Three whip antennas stand on the sloping shoulders of a tracked robot's lid. Each needs a foot that joins its spring mount to the lid and keeps water out.

Requirements:
- Lid side: an M12 x 1 threaded hole, square to the surface, in a recess 17 mm wide and 1.15 mm deep that holds a 13 x 1.5 mm O-ring.
- Antenna side: an M8 stud that ends 7 mm below the lid's surface, with a coaxial lead through its middle. A sealing washer, 23.6 mm wide and 1 mm thick, lies under the mount's foot.
- The nearest lid screw stands 18.5 mm from the axis; its 5.4 mm recess must stay open for a key. The screw is upright and has a 4.7 mm head; the antenna's axis leans 7.5° towards it.
- The whip reaches 124 mm above the lid, and is knocked sideways in use.
- IP65, 450 a year.

Everything here is round about one axis, so the base is turned from 6061 bar in one piece.

The flange is 30 mm wide and 6 mm high. It covers the O-ring's recess with 6 mm of seat around it, which takes the whip's sideways knocks. The lid screw allows no more. With a flange of 31.5 mm, the screw's recess begins about 0.1 mm further out at the lid's surface, but the base leans towards the upright screw, and 5 mm up the flange's edge hangs about 0.6 mm over the recess. A key still reaches the screw, but its head catches by 0.2 mm on the straight way in or out. At 30 mm the edge stays about 0.2 mm clear of the recess, and 0.5 mm clear of the head.

Below it, an M12 stud 7 mm long ends in a relief 1.6 mm high at the flange, so the flange pulls down flat. The M8 thread runs right through stud and floor, 9 mm in all. The wall between relief and thread is only 1.3 mm, the weakest place in the part.

A cup in the top, 24 mm wide and 4 mm deep, holds the sealing washer on a 2 mm floor.

The part in CadQuery (millimetres):

```python
"""Antenna base."""

import cadquery as cq

BASE_D, BASE_H, BASE_CUP_D, BASE_FLOOR = 30, 6, 24, 2  # a wider flange leans over the lid screw's recess
BASE_STUD = 12
BASE_STUD_L = 7
BASE_RELIEF = (10.6, 1.6)
ANTENNA_STUD = 8

flange = (
    cq.Workplane("XY")
    .circle(BASE_D / 2)
    .extrude(BASE_H)
    .faces("<Z").edges().chamfer(0.3)
    .faces(">Z").edges().chamfer(1)
    .faces(">Z").workplane().hole(BASE_CUP_D, BASE_H - BASE_FLOOR)
    .faces(">Z").edges(cq.selectors.RadiusNthSelector(0)).chamfer(1.5)
)

stud = (
    cq.Workplane("XY", origin=(0, 0, -BASE_STUD_L))
    .circle(BASE_STUD / 2)
    .extrude(BASE_STUD_L - BASE_RELIEF[1])
    .faces("<Z").edges().chamfer(0.7)
)

relief = (
    cq.Workplane("XY", origin=(0, 0, -BASE_RELIEF[1]))
    .circle(BASE_RELIEF[0] / 2)
    .extrude(BASE_RELIEF[1])
)

result = (
    flange.union(relief)
    .union(stud)
    .faces("<Z").workplane().hole(ANTENNA_STUD)
)
```
